A round vacuum gauge sits in a 52.3 mm hole in an oven's control panel, its 62 mm front flange resting on the panel's face, and something behind has to pull that flange tight and keep the gauge from turning or tipping. Measured back from the panel's rear face, the 52 mm case ends at 24 mm; from there two M4 studs, 19 mm either side of the centre, reach to 39 mm, and a central hexagon, 14 mm across flats, reaches to 32 mm, followed by the pressure connection, which must stay free. There is room for 50 mm to each side of the centre and 40 mm above and below; the gauge and its fitting weigh under 0.2 kg, the space is dry and warm, and 400 are needed yearly.

The studs can only pull the flange tight if something bridges the hole and pushes back on the panel. A U-shaped strap does that: 2 mm 304 stainless, laser cut and bent twice, 28 mm wide.

Its legs stand 60 mm apart inside. That clears the 52 mm case by 4 mm on each side and puts the feet on solid panel, almost 4 mm outside the edge of the hole.

The legs are 28 mm long, so the inner face of the bridge lies 26 mm behind the panel, 2 mm clear of the case. If the bridge touched the case first, the nuts would clamp only the gauge's own back and leave the flange loose.

Two 4.5 mm holes take the studs, which stand 11 mm out behind the bridge, ample for a nut. The 18 mm hole in the middle passes the hexagon, 16.2 mm over its corners, and leaves 5 mm of strap above and below.

CAD program (OpenSCAD, mm):

```openscad
// Gauge bracket. Z = 0 is the front of the 0.5 mm film on the panel's face, and -Z points back:
// the panel's rear face, where the feet rest, is at Z = -2 (BEHIND).

$fn = 96;

THICK = 2;
PANEL_T = 1.5;
FILM = 0.5;
BEHIND = -FILM - PANEL_T;
GAUGE_STUDS = [-19, 19];
GAUGE_CLAMP = -30;
LENGTH = 64;
WIDTH = 28;
BEND_R = THICK;  // inside the bend
eps = 0.01;

module pierce(d, points) {
    for (p = points)
        translate(p) cylinder(d = d, h = 7, center = true);
}

// Rectangle with its two lower corners rounded.
module trough(length, bottom, top, r) {
    hull() {
        for (x = [r - length / 2, length / 2 - r])
            translate([x, bottom + r]) circle(r);
        translate([-length / 2, top - 1]) square([length, 1]);
    }
}

// Sheet bent up at both ends.
module folded() {
    rotate([90, 0, 0])
        linear_extrude(WIDTH, center = true)
            difference() {
                trough(LENGTH, GAUGE_CLAMP, BEHIND, BEND_R + THICK);
                trough(LENGTH - 2 * THICK, GAUGE_CLAMP + THICK, BEHIND + eps, BEND_R);
            }
}

difference() {
    folded();
    pierce(18, [[0, 0, GAUGE_CLAMP]]);
    pierce(4.5, [for (u = GAUGE_STUDS) [u, 0, GAUGE_CLAMP]]);
}
```
